Press the sheets of a transformer's upper or lower yoke together from one side and hold the coils endwise, in oil at up to 100 °C; 160 clamps are needed a year. The yoke is 960 mm long, and from its outer edge it is 170 mm to the coils' support blocks, which stand at the middle and 380 mm either side. Two M16 bolts draw opposite clamps together 520 mm from the middle and 85 mm from that edge; on a line 36 mm out from the clamp's seat, M16 tie rods pass at ±190 mm on the coils' side, and on the outer side come M12 hangers at ±450, M10 feet at ±415 and M6 fixings at ±310 and ±380 mm. Live bars rise 72 mm out from the seat, and the tank ends 600 mm from the middle.

The clamp has to push in two directions, against the yoke and against the coils, so it is a channel. Its 170 mm web lies along the yoke, one 60 mm flange bears on the coils' blocks, and the other carries hangers, feet and small fixings.

The clamping bolts pass beyond the yoke's ends, which spares the core sheets any holes but leaves 1040 mm between bolts. A flat 6 mm plate would bow away from the yoke's middle: its second moment of area is 170 x 6³ / 12 = 3060 mm⁴, while the flanges raise it to about 500,000 mm⁴. They still stop 12 mm short of the live bars.

The holes for the upper and the lower yoke are in one pattern, so one part serves both. Its length of 1120 mm leaves 40 mm beyond each bolt and 40 mm to the tank.

I laser-cut it from 6 mm S235, bend it twice at 8 mm radius, tap the M6 and M10 holes, and coat it against hot oil.

CAD program (OpenSCAD, mm):

```openscad
// Yoke clamp. The flange at +z presses on the coils.

$fn = 96;

SIDES = [-1, 1];
CLEAR_12 = 13.5;
CLEAR_16 = 17.5;
BEND = 8;  // inside radius
FOOT_X = 415;
LV_CLEAT_BOLT = 310;
HV_CLEAT_BOLT = 380;
CLAMP = [170, 60, 6];
CLAMP_L = 1120;
CLAMP_BOLT_X = 520;
TIE_ROD_X = 190;
HANGER_X = 450;
CLAMP_HOLE = 36;

w = CLAMP[0];
h = CLAMP[1];
t = CLAMP[2];

// The space between the flanges, less the bend radius; it runs on past their edges.
module core() {
    r = BEND + t;
    translate([r, r - w / 2])
        square([h, w - 2 * r]);
}

// The section of bent sheet, open towards +x.
module section() {
    intersection() {
        translate([0, -w / 2])
            square([h, w]);
        difference() {
            offset(r = BEND + t) core();
            offset(r = BEND) core();
        }
    }
}

// A pair of holes along z through one flange, from z = bottom up.
module flange_holes(d, x, bottom) {
    for (side = SIDES)
        translate([side * x, CLAMP_HOLE, bottom])
            cylinder(d = d, h = w);
}

difference() {
    rotate([90, 0, 90])
        linear_extrude(CLAMP_L, center = true)
            section();

    for (side = SIDES)
        translate([side * CLAMP_BOLT_X, 0, 0])
            rotate([90, 0, 0])
                cylinder(d = CLEAR_16, h = 2 * h, center = true);

    flange_holes(CLEAR_16, TIE_ROD_X, 0);
    flange_holes(CLEAR_12, HANGER_X, -w);
    flange_holes(10, FOOT_X, -w);
    for (x = [LV_CLEAT_BOLT, HV_CLEAT_BOLT])
        flange_holes(6, x, -w);
}
```
